A robot hand's thumb needs a stiff core between its bending motor and its soft rubber skin. The motor is a plain cylinder, 9.96 mm across, lying along the thumb. Counted from the motor's wheel axis, it ends at 36 mm. The round wheel housing at its root reaches out to 7 mm and must stay clear. It turns between the two prongs of a fork, 10.8 mm apart, whose corners reach out to 9.2 mm from the same axis and must stay clear too.

The skin is moulded separately, pushed on from the tip and glued to the core. It is about 23 by 21 mm outside at the root and ends at 78 mm, where it is thin and narrow. The thumb presses with up to 15 N, 75 mm from the axis. The core moves with the motor and must not work loose. We make 1,000 hands a year, for indoor use.

Pushing the motor into a socket gives the longest possible grip, so the core is a sleeve that runs on into a thick-walled tip. All of it is round, and I turn it from 6061-T6 in two chuckings.

The 10 mm bore starts at 9.5 mm, 2.5 mm clear of the wheel housing and 0.3 mm clear of the fork's corners, and ends at 37 mm, 1 mm past the motor. That leaves 26.5 mm of motor to bond, about 830 mm² of adhesive. Without a vent, the motor squeezes 27.5 mm of air toward the last 1 mm, and that air pushes it back or blows channels in the wet adhesive. A 2 mm hole along the axis, drilled 23 mm from the tip into the bore, lets it out. The skin covers this hole, so it goes on after the motor's adhesive has set.

Outside it is 14 mm across as far as 22 mm, then tapers to 7 mm at its end, 60 mm from the axis. The taper lets the skin slide on from the tip, and the last 18 mm of the thumb stays soft. At the root, 15 N on a 65.5 mm lever bends a 2 mm wall: 980 / 199 = 5 MPa. Where the bore ends the wall is 1.3 mm and the stress is about the same. A chamfer at the tip keeps the edge from cutting the rubber.

The part in CadQuery (millimetres):

```python
"""Thumb bone. One rigid bone, without a coupled tip joint"""

import math
import cadquery as cq

DRIVE_D = 10


def chamfered(outline):
    """An outline (r, z) whose corners with a third number are chamfered by it."""
    out = []
    for before, corner, after in zip(outline[-1:] + outline, outline, outline[1:] + outline[:1]):
        for other in (before, after) if len(corner) > 2 else ():
            out.append(tuple(c + (o - c) * corner[2] / math.dist(corner[:2], other[:2]) for c, o in zip(corner[:2], other)))
        if len(corner) == 2:
            out.append(corner)
    return out


THUMB_ROOT = 9.5
VENT_D = 2  # lets the air out of the bore as the motor goes in


def thumb_bone_outline():
    return [(DRIVE_D / 2, THUMB_ROOT, 0.3), (7, THUMB_ROOT), (7, 22), (6.2, 40), (3.5, 60, 1.5), (0, 60), (0, 37), (DRIVE_D / 2, 37)]


outline = thumb_bone_outline()

vent = cq.Workplane("XY").circle(VENT_D / 2).extrude(65)  # along the axis, from the bore out through the tip

result = (
    cq.Workplane("XZ")
    .polyline(chamfered(outline))
    .close()
    .revolve(360, (0, 0, 0), (0, 1, 0))
    .cut(vent)
)
```
